A servo-driven gear arm in a small gripper needs a bearing in the plate beneath it, so that the plate sets the gear's position. Measured up from the plate's underside, the plate is 3 thick with a 9 H7 hole; the aluminium arm runs from 3.5 to 6.5 with an 8.1 bore, and the servo horn's pilot fills that bore from the top down to 5.3. The horn's M3 screw, with a head 5.6 across, sits on the same axis and must be driven from below through this part, so no bolt can clamp it; the arm swings slowly under grease with up to 70 N sideways in a jam. Ten a year.

Since the screw has to pass through, the part is a hollow bush held by its fit alone. I turn it from C360 brass, which runs well against a greased aluminium arm and cuts cleanly.

The bore is 6.2, which clears the screw's head by 0.3 all round. The seat is 9.04 in the 9 H7 hole, a heavy press fit, and a flange 11 across and 1 thick stops it against the plate's underside.

Above the plate the journal is 8.05, with 0.05 of play in the arm. It ends at 5, 0.3 short of the horn's pilot. That leaves 1.2 mm of full diameter inside the arm, so a jam presses with 70 / (8.05 x 1.2) = 7 MPa, low for brass at this slow swing. The journal's wall is then 0.9 mm. Chamfers of 0.3 lead the bush into its hole and the arm onto the bush.

CAD program (CadQuery, mm):

```python
"""Drive bush. Pressed into the base from below, up to its flange at z = 0; the drive arm turns on its end."""

import cadquery as cq

HORN_PILOT = 8
PLATE_T = 3
PIVOT_PLAY = 0.05
BUSH_CHAMFER = 0.3
DRIVE_BORE = HORN_PILOT + 0.1  # takes the horn's pilot from above and the drive bush from below
DRIVE_SEAT_D, DRIVE_FLANGE_D, DRIVE_FLANGE_T, DRIVE_JOURNAL_L = 9, 11, 1, 2
DRIVE_PRESS_FIT = 0.04  # H7/u7: no bolt clamps this bush, so the fit alone holds it
HORN_SCREW_WAY = 6.2  # through the drive bush


def turned(*profile):
    """A solid of revolution about z, through (radius, z) corners."""
    return cq.Workplane("XZ").polyline(profile).close().revolve(360, (0, 0), (0, 1))


bore, seat, journal, edge = HORN_SCREW_WAY / 2, (DRIVE_SEAT_D + DRIVE_PRESS_FIT) / 2, (DRIVE_BORE - PIVOT_PLAY) / 2, BUSH_CHAMFER
end = PLATE_T + DRIVE_JOURNAL_L

result = turned(
    (bore, edge - DRIVE_FLANGE_T),
    (bore + edge, -DRIVE_FLANGE_T),
    (DRIVE_FLANGE_D / 2, -DRIVE_FLANGE_T),
    (DRIVE_FLANGE_D / 2, 0),
    (seat, 0),
    (seat, PLATE_T - edge),
    (seat - edge, PLATE_T),
    (journal, PLATE_T),
    (journal, end - edge),
    (journal - edge, end),
    (bore, end),
)
```
